A hydraulic grab hangs from a bar made of two upright steel plates, each 8 mm thick and 50 mm apart. This part joins them into one beam. 150 are needed a year.

Measured from the middle of the plates' row of holes for the rotator's mount:
- The plates' lower edge is 68 mm down. The rotator's mount hangs between the plates and reaches 36 mm down; it can be moved along the bar.
- Steel cross tubes, 40 mm square, pass under the bar's ends at 238 mm to either side. Chains pull down on them with up to 2.3 kN at each end.
- The rotator's torque adds up to 740 N sideways at each end.
- For transport, two 16 mm pins pass through plates and core, 176 mm to either side and 52 mm down. The plates' holes are 17 mm.

The bar is used outdoors.

What the two plates lack is stiffness sideways and in twist. A closed tube between them gives both and also sets their spacing. I take standard 50 × 30 × 4 mm hollow section in S355, laid flat: its 50 mm width fills the gap exactly.

Its middle is level with the transport pins, 52 mm down. The tube then reaches from 37 to 67 mm. That leaves 1 mm under the rotator's mount, which can still be moved along, and 1 mm of plate edge below for the weld.

The length of 436 mm fills the space between the cross tubes, so the sideways force from the chains enters close to its ends. Two 17 mm holes run through both side walls, drilled in a jig to match the plates. The core is sawn, welded in and powder-coated with the bar.

The part in CadQuery (millimetres):

```python
"""Balance core. Origin in its own middle, 52 below the middle of the plates' row of holes."""

import cadquery as cq

CHAIN_X = 238
REST_X = 176
BALANCE_GAP = 50
ROW_D = 17
CROSS = 40
CORE_H = 30


def box_tube(w, h, wall):
    """Section of a cold-formed hollow section."""
    inner = cq.Sketch().rect(w - 2 * wall, h - 2 * wall).vertices().fillet(wall).reset()
    return cq.Sketch().rect(w, h).vertices().fillet(2 * wall).reset().face(inner, mode="s")


CORE_L = 2 * CHAIN_X - CROSS

core_holes = (
    cq.Workplane("XZ")
    .pushPoints([(s * REST_X, 0) for s in (-1, 1)])
    .circle(ROW_D / 2)
    .extrude(BALANCE_GAP, both=True)
)

core = (
    cq.Workplane("YZ")
    .workplane(offset=-CORE_L / 2)
    .placeSketch(box_tube(BALANCE_GAP, CORE_H, 4))
    .extrude(CORE_L)
    .cut(core_holes)
)

result = core
```
